The crank of our cold head drives the displacers and times two gas valves, at 72 rpm in helium, for 8,000 hours. Its z runs along the motor's axis toward the motor, from the mid-plane of the crank's roller.

- Motor: shaft Ø12 ending at z 16, with a 4 mm key; 1.8 N·m at most. Its housing begins at z 51.
- Main bearing: 6905 (25 × 42 × 9), z 24 to 33, in a wall that begins at z 22.
- Crank pin: 10 mm off the axis, with a ground seat Ø5.025 h5 × 9 mm and a shoulder at z 7. Its roller takes 130 N.
- Valve cams: two 6706 bearings (30 × 37 × 4), at z 11 to 15 and 17 to 21, each centred 1.5 mm off the axis. Seen from the motor, the first lies 55° clockwise from the pin; the second is opposite.

The yoke ahead reaches z 5. Make 300 a year.

Valve timing depends on the angles between pin and cams, so one piece of 42CrMo4 carries them all and nothing can slip. It is turned, the eccentrics are milled, and the three bearing seats are ground.

A Ø29 collar between the eccentrics stands 1 mm proud of each one's low side. It stops both cam bearings and keeps them 2 mm apart.

The second cam bearing goes on from the motor's end, over the main bearing's shoulder. The eccentric's low side is 13.5 mm from the axis, so the shoulder is Ø26.8, 0.1 mm lower, and the bearing passes.

The Ø12 bore narrows to Ø10 at z 16. This step seats on the shaft's end and fixes the crank lengthwise; an M4 set screw on the key holds it there. The bore runs right through, so that a broach can cut the keyway.

The crank pin's hole is reamed to 5 H7, which makes its seat 0.008 to 0.025 mm tight.

The part in build123d (millimetres):

```python
"""Crank. Two eccentrics and a hub; the step in its bore seats on the end of the motor's shaft."""

from build123d import *

BEARING_TIGHT = 0.01
EDGE = 0.5
STROKE = 20
WEB = 22
SHAFT_D = 12
SHAFT_END = 16
KEY = 4
KEYWAY = 7.8
CRANK_FACE, CRANK_END, CRANK_BORE, CRANK_COLLAR, CRANK_SHOULDER, SET_SCREW_Z = 7, 42, 10, 29, 26.8, 37
CRANK_HUB = 25
MAIN_Z = 24
CAM_SEAT = 30
CAM_W = 4
CAM_OFF, CAM_LAG = 1.5, 55
CRANK_PIN = 5
PIN_HOLE = 10
INLET = (-12, -13)
EXHAUST = (12, -19)
CAMS = [Rot(0, 0, a - CAM_LAG) * Pos(CAM_OFF, 0, -y - CAM_W / 2) for a, (_, y) in [(0, INLET), (180, EXHAUST)]]
CAM_SEATS = [(CRANK_FACE, CAMS[0].position.Z + CAM_W), (CAMS[1].position.Z, WEB)]
THROW = STROKE / 2


def boss(d, z0, z1, at=((0, 0),), plane=Plane.XY, mode=Mode.ADD):
    with BuildSketch(plane.offset(z0)) as sketch:
        with Locations(*at):
            Circle(d / 2)
    extrude(sketch.sketch, z1 - z0, mode=mode)


def hole(d, z0, z1, at=((0, 0),), plane=Plane.XY):
    boss(d, z0, z1, at, plane, Mode.SUBTRACT)


def rims(part, *circles):
    """The round edges with these diameters and heights."""
    return [e for e in part.edges().filter_by(GeomType.CIRCLE)
            if any(abs(2 * e.radius - d) + abs(e.arc_center.Z - z) < 0.001 for d, z in circles)]


def radial(angle, z):
    """A plane through the crank's axis that looks outward at this angle and height."""
    return Plane(Pos(0, 0, z) * Rot(0, 0, angle + 90) * Rot(90, 0, 0))


with BuildPart() as part:
    boss(CRANK_COLLAR, CAM_SEATS[0][1], CAM_SEATS[1][0])
    for cam, (z0, z1) in zip(CAMS, CAM_SEATS):
        boss(CAM_SEAT + BEARING_TIGHT, z0, z1, [(cam.position.X, cam.position.Y)])
    boss(CRANK_SHOULDER, WEB, MAIN_Z)
    boss(CRANK_HUB + BEARING_TIGHT, MAIN_Z, CRANK_END)
    hole(CRANK_BORE, 0, CRANK_END)
    hole(SHAFT_D, SHAFT_END, CRANK_END)
    chamfer(rims(part, (SHAFT_D, CRANK_END), (CRANK_HUB + BEARING_TIGHT, CRANK_END)), EDGE)
    Box(KEYWAY, KEY, CRANK_END, align=(Align.MAX, Align.CENTER, Align.MIN), mode=Mode.SUBTRACT)
    hole(4, 0, CRANK_HUB, plane=radial(180, SET_SCREW_Z))
    hole(CRANK_PIN, CRANK_FACE, CRANK_FACE + PIN_HOLE, [(THROW, 0)])
    hole(CRANK_PIN - 0.2, CRANK_FACE, CRANK_FACE + PIN_HOLE + 0.6, [(THROW, 0)])

result = part.part
```
